A pool robot is too heavy in water and needs lift on both sides of its pump. Each piece should displace at least 0.65 litres, down to a depth of 5 m.

It stands on the flat roof of the motor box. Datum: the pump's axis at roof level, x across the robot, y along, z up. Two posts rise from the roof at x = 78, y = ±22. They are 8.6 mm thick at the foot, 14 mm high, and have a 3.4 mm hole in the end.

Keep clear of:
- the pump's tower, 40 mm in radius at the roof, or 42 mm with the rounding at its foot;
- the cable gland, from x = 113 outward;
- the filter baskets, beyond y = ±58;
- the cable, above z = 130.

The same piece goes on the other side, turned by half a turn. Chlorinated or salt water, 20,000 a year.

The space is nearly a box, so the float is a plain block of closed-cell foam, foamed in a shut mould. It measures 68 × 110 mm at the foot and is 112 mm high, with 1 degree of draft. That leaves 4 mm to the tower (2 mm to the rounding at its foot), 1 mm to the gland and 3 mm to each basket.

After draft and holes it displaces about 0.76 litres, or 7.4 N of lift before its own weight. The margin over 0.65 litres covers some squeeze at 5 m, which has to be tested.

Lift pulls the block off its posts, so each post gets a stepped hole: 9 mm for the first 14 mm, then a 14 mm well up to the top. A screw and a 12 mm washer go down the well and hold the step. Each washer presses with 3.7 N on about 54 mm² of foam, or 0.07 MPa. Pins from both mould plates meet at the step. The upper edges have a 3 mm radius.

CAD program (CadQuery, mm):

```python
"""Body float. Its origin lies on the roof midway between the two posts, 78 mm in x from the pump's axis."""

import math
import cadquery as cq

DRAFT = 1.0
FINE_DRAFT = 0.6  # ribs, bosses and bores
FLOAT_SIZE = (68, 110, 112)
FLOAT_PEG_Y = 22
FLOAT_PEG_H = 14
BOTH = (1, -1)


def tan(degrees):
    return math.tan(math.radians(degrees))


long, wide, high = FLOAT_SIZE
foam = (
    cq.Workplane("XY")
    .placeSketch(cq.Sketch().rect(long, wide).vertices().fillet(6))
    .extrude(high, taper=DRAFT)
    .faces(">Z")
    .edges()
    .fillet(3)
)

# a peg, and a well for its screw and washer
bore = (
    cq.Workplane("XZ")
    .polyline(
        [
            (0, 0),
            (9 / 2, 0),
            (9 / 2 - FLOAT_PEG_H * tan(FINE_DRAFT), FLOAT_PEG_H),
            (14 / 2, FLOAT_PEG_H),
            (14 / 2 + high * tan(FINE_DRAFT), FLOAT_PEG_H + high),
            (0, FLOAT_PEG_H + high),
        ]
    )
    .close()
    .revolve(360, (0, 0), (0, 1))
)
for s in BOTH:
    foam = foam.cut(bore.translate((0, s * FLOAT_PEG_Y, 0)))

result = foam
```
